Rollers hold up the top run of a crawler's rubber track, one at each side of its guide horns. Distances are outward from the track's middle plane.

- The horns reach out to 25.5 mm and must not rub. The band goes on to 75 mm.
- The band's inside lies 45 mm from the roller's axis.
- The roller is fixed to a knurled aluminium sleeve, 53 mm outside, from 32.5 to 55 mm. The sleeve has a groove 3 mm wide and 51.4 mm in diameter, from 40.5 to 43.5 mm. It holds one ball bearing, whose middle is at 42.5 mm.
- Load: 50 N, and perhaps 500 N when a stone rides in. About 360 rpm.
- Mud packs in everywhere; it must not rust or be heavy.

480 are needed a year.

Light, rustproof and 480 a year: that suits glass-filled nylon, moulded straight round the sleeve. The knurl stops the nylon turning, and nylon that flows into the groove stops it sliding off.

The roller is 90 mm in diameter and 30 wide, from 27.5 to 57.5 mm. It clears the horns by 2 mm, and its middle falls on the bearing's, so an even load doesn't tilt the single bearing.

Solid nylon would sink and warp, so I give it a rim of about 4 mm, a 4 mm web and a hub wall of 2.5 mm. The mould parts in the web, 22 mm from the inner face, and rim and hub taper away from there on both sides. Six thin ribs on the deeper side tie hub to rim against a stone's knock. Six 7 mm holes pass through the web between them.

The part in FreeCAD (millimetres):

```python
"""Return roller. z runs outward along its axis from the inner face, which lies 27.5 mm from the track's middle plane."""

import FreeCAD as App
import Part
from FreeCAD import Vector
from math import cos, radians, sin

WHEEL_W = 30
ROLLER_D = 90
WHEEL_PARTING = 22
WHEEL_SEAT = 8
O = Vector(0, 0, 0)
Z = Vector(0, 0, 1)


def ring_of(count, pcd, start=0):
    return [(pcd / 2 * cos(a), pcd / 2 * sin(a)) for a in (radians(start + 360 * k / count) for k in range(count))]


def section(corners):
    """Half the section of a round piece, as (radius, z); a third number chamfers that corner."""
    points = []
    for before, corner, after in zip(corners[-1:] + corners, corners, corners[1:] + corners):
        here = Vector(corner[0], 0, corner[1])
        if len(corner) == 3:
            for other in (before, after):
                along = Vector(other[0], 0, other[1]) - here
                points.append(here + along * (corner[2] / along.Length))
        else:
            points.append(here)
    return Part.Face(Part.makePolygon(points + points[:1]))


WHEEL_HUB = 27.5
WHEEL_LIP = (20.5, WHEEL_SEAT - 3)
WHEEL_HUB_D, WHEEL_SLEEVE_D, WHEEL_KEY = 58, 53, (51.4, 13, 3)  # the groove that keys the sleeve in the nylon: diameter, start, width


def wheel_sleeve_outside():
    r, (d, start, width) = WHEEL_SLEEVE_D / 2, WHEEL_KEY
    return [(r, WHEEL_LIP[1]), (r, start), (d / 2, start), (d / 2, start + width), (r, start + width), (r, WHEEL_HUB)]


d = ROLLER_D
hole = 7
pcd = 68

r, boss, mid = d / 2, WHEEL_HUB_D / 2, WHEEL_PARTING
rim = [(r - 4.1, mid - 2), (r - 3.8, 0), (r - 0.25, 0, 1), (r, mid), (r - 0.1, WHEEL_W, 1), (r - 4.2, WHEEL_W), (r - 4.4, mid + 2)]
hub = [(boss, mid + 2), (boss - 0.2, WHEEL_HUB), *wheel_sleeve_outside()[::-1], (boss - 0.3, WHEEL_LIP[1]), (boss, mid - 2)]

part = section(rim + hub).revolve(O, Z, 360)
edges = [e for e in part.Edges if isinstance(e.Curve, Part.Circle) and abs(abs(e.Curve.Center.z - mid) - 2) < 0.01]
part = part.makeFillet(1, edges)

corners = [(-1, WHEEL_SEAT), (1, WHEEL_SEAT), (1.3, mid), (-1.3, mid)]
points = [Vector(boss - 1, y, z) for y, z in corners]
rib = Part.Face(Part.makePolygon(points + points[:1])).extrude(Vector(r - boss - 2, 0, 0))
part = part.multiFuse([rib.rotated(O, Z, angle) for angle in range(30, 360, 60)]).removeSplitter()

cone = section([(0, mid - 2), (hole / 2 + 0.1, mid - 2), (hole / 2, mid), (hole / 2 + 0.1, mid + 2), (0, mid + 2)]).revolve(O, Z, 360)
for x, y in ring_of(6, pcd):
    part = part.cut(cone.translated(Vector(x, y, 0)))

result = part.removeSplitter()
Part.show(result)
```
